At each end of a servo motor's magnet rotor, a plate closes the core and gives the balancer a place to add weight; 10,000 are needed a year. It is pressed on a 38.05 mm steel shaft seat and must stay tight at 120 °C and 3,000 rpm. The magnets beside it reach out to a radius of 42.5 mm, and the whole turns inside a stator bore of 88 mm.

A steel plate would short-circuit the magnets' flux at their ends, so this one is aluminium, 5052-H32, 4 mm thick. At 85 mm it covers the tiles' ends and keeps 1.5 mm from the stator's bore.

Aluminium grows more than the steel shaft, by about 0.045 mm on this diameter from 20 to 120 °C. The bore is therefore 37.96 mm, an interference of 0.09 mm, of which half is left hot. Punching can't hold such a fit, so the plate is blanked with its holes in a compound die and the bore is then finished on the lathe, with a 0.5 mm bevel that leads it onto the shaft.

Twelve holes on a radius of 33 mm take balancing putty, nine of 5 mm and three neighbours of 10.2 mm. Adding weight this way leaves no chips near the magnets, as drilling would.

The three larger holes make up for the rotor's key. The core's 6 mm key stands 2.5 mm into one of four keyways and the other three are empty: 5.9 g at a radius of 20 mm, or about 120 g·mm out of balance, 60 at each plate. A 5 mm hole takes 0.2 g of putty at 2.5 g/cm³, so six on one side correct only 25 g·mm, less than half of that. Widening a hole to 10.2 mm takes off 0.67 g of aluminium, or 22 g·mm; three side by side, 30° apart, together take off 60 g·mm and cancel the key. Both plates are therefore pressed on with the middle one of the three in line with the key; a plate set 5° askew adds 5 g·mm to the scatter. Between these holes and the bore 8.9 mm of metal is left to hold the fit, and they end at a radius of 38.1 mm, inside the magnets. The 3 mm index holes in the core's four packets, a quarter turn apart, still leave a couple of about 11 g·mm at each plate, so some 14 of the putty's 25 g·mm remain for the scatter between rotors.

The model, in CadQuery:

```python
"""Balancing plate."""

import cadquery as cq

PRESS = 0.05
SEAT_D = 38
BALANCE_D, BALANCE_T, BALANCE_HOLES, BALANCE_HOLE_R, BALANCE_HOLE_D = 85, 4, 12, 33, 5
RELIEF_HOLES, RELIEF_HOLE_D = 3, 10.2  # so many of the holes are wider, to cancel the rotor key's weight
BALANCE_BORE = SEAT_D + PRESS - 0.09  # half of this fit is left at 120 C

plate = (
    cq.Workplane("XY")
    .circle(BALANCE_D / 2)
    .extrude(BALANCE_T)
    .faces(">Z")
    .workplane()
    .cskHole(BALANCE_BORE, BALANCE_BORE + 1, 90)
    .polarArray(BALANCE_HOLE_R, 0, 360, BALANCE_HOLES)  # for balancing putty
    .hole(BALANCE_HOLE_D)
    .polarArray(BALANCE_HOLE_R, 60, 60, RELIEF_HOLES)  # at 60, 90 and 120 degrees; the rotor key lies at 90
    .hole(RELIEF_HOLE_D)
)

result = plate
```
